Water jets must not follow a 3.9 mm signal lead into the moulded cap through which it leaves a motor. The cap's wall is 1.3 mm thick, and its doorway is an arch: 5.9 mm wide and round at the top, centred on the lead 4.5 mm above a flat gasket, with legs that spread by 1° down to that gasket. The cap is lowered over the lead and whatever seals it. Inside, 3.1 mm behind the wall's outer face, stands a fork; the roof is 8.3 mm above the gasket, and the wall's outer face is 7.9 mm wide, of which 6.9 mm is flat between rounded corners. It works at up to 95 °C, and 50,000 are wanted each year.

The seal has to fill an arch, a round lead and a flat gasket at once, so I mould a plug of NBR in the doorway's own shape, with a flat foot.

Squeeze comes from both sides. The neck is 6.1 mm wide for a doorway of 5.9 mm, and the hole 3.6 mm for a lead of 3.9 mm. The rubber between them is 1.25 mm thick when free and 1 mm when fitted, a squeeze of 20%.

A lip on each side of the wall keeps the plug in place when the lead is bent or pulled. Both are 6.9 mm wide at the lead, half a millimetre past the doorway at the sides and top, which is all that the flat of the outer face allows. The outer lip is 0.8 mm thick. The inner one is 1.5 mm, which with the 1.5 mm neck ends just short of the fork.

The model, in FreeCAD:

```python
"""Encoder grommet."""

import math
import FreeCAD as App
import Part
from FreeCAD import Vector

CAP_H = 9.6
CAP_WALL = 1.3
CAP_DRAFT = 1
OUTLET_H, GROMMET_WALL, GROMMET_LIP = 4.5, 1, 0.8
ENCODER_LEAD_D = 3.9


def slope(degrees):
    return math.tan(math.radians(degrees))


def arch(width, top=None):
    """The outlet's shape, round over the lead and open below, on the plane of the cap's wall."""
    foot = width / 2 + OUTLET_H * slope(CAP_DRAFT)
    left, right = Vector(0, -width / 2, OUTLET_H), Vector(0, width / 2, OUTLET_H)
    crown = Part.Arc(right, Vector(0, 0, OUTLET_H + width / 2), left).toShape()
    sides = Part.makePolygon([left, Vector(0, -foot, 0), Vector(0, foot, 0), right])
    face = Part.Face(Part.Wire([crown] + sides.Edges))
    if top:
        corners = [(-width, -top), (width, -top), (width, top), (-width, top), (-width, -top)]
        limit = Part.Face(Part.makePolygon([Vector(0, y, z) for y, z in corners]))
        face = face.common(limit).Faces[0]
    return face


GROMMET_INNER_L, GROMMET_SQUEEZE, GROMMET_GRIP = 1.5, 0.2, 0.3  # the last two together squeeze its wall by a fifth
lead_d = ENCODER_LEAD_D

width = lead_d + 2 * GROMMET_WALL
neck, lip = arch(width + GROMMET_SQUEEZE), arch(width + 1, CAP_H - CAP_WALL)

part = neck.extrude(Vector(-CAP_WALL - 0.2, 0, 0))
outer = lip.extrude(Vector(GROMMET_LIP, 0, 0))
inner = lip.translated(Vector(-CAP_WALL - 0.2, 0, 0)).extrude(Vector(-GROMMET_INNER_L, 0, 0))
part = part.multiFuse([outer, inner]).removeSplitter()
part = part.cut(Part.makeCylinder((lead_d - GROMMET_GRIP) / 2, 10, Vector(-5, 0, OUTLET_H), Vector(1, 0, 0)))

result = part
Part.show(result)
```
